For the removable cover of a tracked robot we need its left side wall, 60 a year. It sheds spray, takes knocks and helps to carry the deck with its camera.

Coordinates in mm: x forward, y left, z above ground. The deck's edge, at y 239, runs through x/z -715/606, -80/660, 306/660, 358/615 and 730/576, and is welded to the wall ahead of x -411. The nose panel closes it at x 730; end panels will be cut to your section.

A cross beam ends at y 239, x -90, z 644, with an M5 thread. A bracket with an M6 nut meets the wall at y 229, x -90, z 475. Two small hooks are welded inside at y 229, x -684, z 503 and 525.

The hull's side is at y 225 and ends at x 680. Its lid joint, at z 427 to 429, must be covered. Posts stand out of the hull up to z 389. The track begins at y 295.

The deck meets this wall at y 239, but bracket and hooks want it at 229. The sheet therefore has to step in by 10 mm. Two long shallow bends, 40 mm apart, do that, and they also stiffen a sheet 1,445 mm long. So 2 mm DC01 is enough, laser-cut, creased and coated after welding.

The crease falls forward at 3.5 degrees, from z 533 at the middle. The deck drops to 576 at the nose; a level crease would leave 43 mm of upper wall there, and this one leaves 88. At the tail the lower bend is at about z 535, so both hooks still lie on flat sheet.

The bottom edge runs from z 421 at the tail to 405 near the nose. It covers the lid joint everywhere and stays at least 16 mm above the posts. At the hull's end it steps up to 426.

The beam's hole is 6.4 mm and the bracket's is 8, since the bracket has to meet a welded cover.

The part in CadQuery (millimetres):

```python
"""Left cover side."""

import math
import cadquery as cq

CLOSE = {6: 6.4, 10: 10.5}  # close clearance holes for M6 and M10; here the 6.4 one gives the beam's M5 screw 0.7 of play all round
SKIN, SKIN_BEND = 2, 2
COVER_REAR, COVER_NOSE, COVER_OUT, SKIRT_OUT = -716, 730, 241, 231
CREASE_Z, CREASE_HEIGHT, CREASE_FALL = 533, 40, 3.5  # at x = 0; degrees
DECK_Z = 660
DECK_LINE = ((COVER_REAR, 606), (-80, DECK_Z), (306, DECK_Z), (358, 615), (COVER_NOSE, 576))
SKIRT_REAR_Z, SKIRT_NOTCH, SKIRT_NOSE_Z = 421, (678, 405), 426
BRACKET_SCREW_Z, BRACKET_HOLE = 475, 8
BEAM_X = -90
BEAM_Z = 644
SEAM = 1


def deck_height(x):
    a, b = next(pair for pair in zip(DECK_LINE, DECK_LINE[1:]) if x <= pair[1][0])
    return a[1] + (x - a[0]) * (b[1] - a[1]) / (b[0] - a[0])


# the folded sheet, running along the falling crease
fall = math.radians(CREASE_FALL)
crease = cq.Plane(origin=(0, 0, CREASE_Z), xDir=(0, 1, 0), normal=(math.cos(fall), 0, -math.sin(fall)))
lean = math.atan2(COVER_OUT - SKIRT_OUT, CREASE_HEIGHT)
lift = SKIN * math.tan(lean / 2)  # the inner corners sit this much higher than the outer ones
line = [(SKIRT_OUT, -200), (SKIRT_OUT, -CREASE_HEIGHT), (COVER_OUT, 0), (COVER_OUT, 200)]
inside = [
    (SKIRT_OUT - SKIN, -200),
    (SKIRT_OUT - SKIN, -CREASE_HEIGHT + lift),
    (COVER_OUT - SKIN, lift),
    (COVER_OUT - SKIN, 200),
]
side = cq.Workplane(crease).workplane(offset=-800).polyline(line + inside[::-1]).close().extrude(1600)
for corner, radius in (
    (line[1], SKIN_BEND),
    (inside[1], SKIN_BEND + SKIN),
    (line[2], SKIN_BEND + SKIN),
    (inside[2], SKIN_BEND),
):
    middle = crease.toWorldCoords((*corner, 0)).toTuple()
    side = side.edges(cq.selectors.NearestToPointSelector(middle)).fillet(radius)

# the outline seen from the side, with its screw holes
tail = COVER_REAR + SEAM
edge = (
    cq.Workplane("XZ")
    .polyline([
        (tail, SKIRT_REAR_Z),
        SKIRT_NOTCH,
        (SKIRT_NOTCH[0], SKIRT_NOSE_Z),
        (COVER_NOSE, SKIRT_NOSE_Z),
        *DECK_LINE[:0:-1],
        (tail, deck_height(tail)),
    ])
    .close()
    .moveTo(BEAM_X, BEAM_Z)
    .circle(CLOSE[6] / 2)
    .moveTo(BEAM_X, BRACKET_SCREW_Z)
    .circle(BRACKET_HOLE / 2)
    .extrude(-(COVER_OUT + 10))
)

result = side.intersect(edge)
```
